In a folding robot, a servo turns one cube against the next. This part ties the servo's two shaft ends to the cube that swings. Datum: the shaft axis and the servo's middle.

- Shaft ends: two discs, 20 mm across, with outer faces 25 mm each side of the middle. Each has four M2.5 threads on a 14 mm circle, two of them in line with the seat's normal. Two per disc are used; which two varies by hinge.
- An M3 screw head, 5.6 mm across, sits on the centre of the drive disc.
- Seat: a flat 27 mm from the axis, with M3 screws in two rows, 5 mm each side of the axis plane: at ±14 mm in one, at 0 in the other. Those at ±14 mm have heads 2.4 mm high, toward the shaft; the one at 0 comes up through the seat, to 4.5 mm above it.
- Two shoulders on the seat, 10 mm from the axis plane, locate one edge.
- Between the discs, the corners of the servo's shaft end sweep a 13.1 mm radius; its other end stays clear.
- Length along the shaft: 60 mm at most.
- Torque: 2.45 N m either way, through the drive disc only.
- Shaft position within 0.1 mm.
- 22 a year, indoors.

The part has to reach round the servo from both discs to one flat seat, which is a U. For 22 pieces I cut it by laser from 2 mm aluminium 5052-H32 and bend it twice.

It is 54 mm wide outside, so its cheeks lie on the discs 50 mm apart. It is 20 mm broad, which puts its edge against the shoulders. One cheek takes all the torque, and twists the sheet where it meets the base: 3.2 x 2,450 N mm / (20 mm x (2 mm)²) = 98 MPa in shear, under this alloy's shear yield of about 110.

A 7 mm eye clears the shaft screw's head. All four disc holes are there, as the pair in use varies. They are 2.6 mm and drilled after bending, so the bends' scatter doesn't shift the shaft. The base has six 3.4 mm holes, three in each row, and fits either way round. Screw heads and ends stay at least 22.5 mm from the axis, clear of the servo's corners.

The model, in FreeCAD:

```python
"""U bracket. It lies on its seat at z = 0; the shaft axis runs along x at z = 27, with the servo's middle at x = 0."""

import math
import FreeCAD as App
import Part
from FreeCAD import Vector

DISC_PCD = 14
DISC_HOLES = 4
SHEET, BEND_R, BRACKET_W = 2, 2, 20
U_HALF, U_REACH, U_EYE_D = 27, 27, 7  # reach: from the shaft to the seat
SHELF_SCREW_Y = 5
CLEAR_M3 = 3.4
FIT_M2_5 = 2.6
U_SEAT_HOLES = (-14, 0, 14)


def rounded_block(half, height, z, radius):
    """A block standing on z, BRACKET_W wide, with its two lower edges along y rounded."""
    block = Part.makeBox(2 * half, BRACKET_W, height, Vector(-half, -BRACKET_W / 2, z))
    edges = [e for e in block.Edges
             if abs(e.CenterOfMass.z - z) < 1e-6 and abs(e.CenterOfMass.y) < 1e-6]
    return block.makeFillet(radius, edges)


def channel(half, height):
    """A bent U about z, standing on z = 0, BRACKET_W wide."""
    outer = rounded_block(half, height, 0, BEND_R + SHEET)
    inner = rounded_block(half - SHEET, height, SHEET, BEND_R)
    return outer.cut(inner)


def ear(x):
    """The half-round top of one wall, from x to x + SHEET."""
    r = BRACKET_W / 2
    left, right = Vector(x, -r, U_REACH), Vector(x, r, U_REACH)
    arc = Part.Arc(right, Vector(x, 0, U_REACH + r), left).toShape()
    base = Part.LineSegment(left, right).toShape()
    return Part.Face(Part.Wire([arc, base])).extrude(Vector(SHEET, 0, 0))


part = channel(U_HALF, U_REACH)
part = part.multiFuse([ear(x) for x in (-U_HALF, U_HALF - SHEET)]).removeSplitter()

holes = [Part.makeCylinder(U_EYE_D / 2, 2 * U_HALF, Vector(-U_HALF, 0, U_REACH), Vector(1, 0, 0))]
for i in range(DISC_HOLES):
    a = 2 * math.pi * i / DISC_HOLES
    pos = Vector(-U_HALF, DISC_PCD / 2 * math.cos(a), U_REACH + DISC_PCD / 2 * math.sin(a))
    holes.append(Part.makeCylinder(FIT_M2_5 / 2, 2 * U_HALF, pos, Vector(1, 0, 0)))
for x in U_SEAT_HOLES:
    for side in (-1, 1):
        holes.append(Part.makeCylinder(CLEAR_M3 / 2, SHEET, Vector(x, side * SHELF_SCREW_Y, 0)))

result = part.cut(holes)
Part.show(result)
```
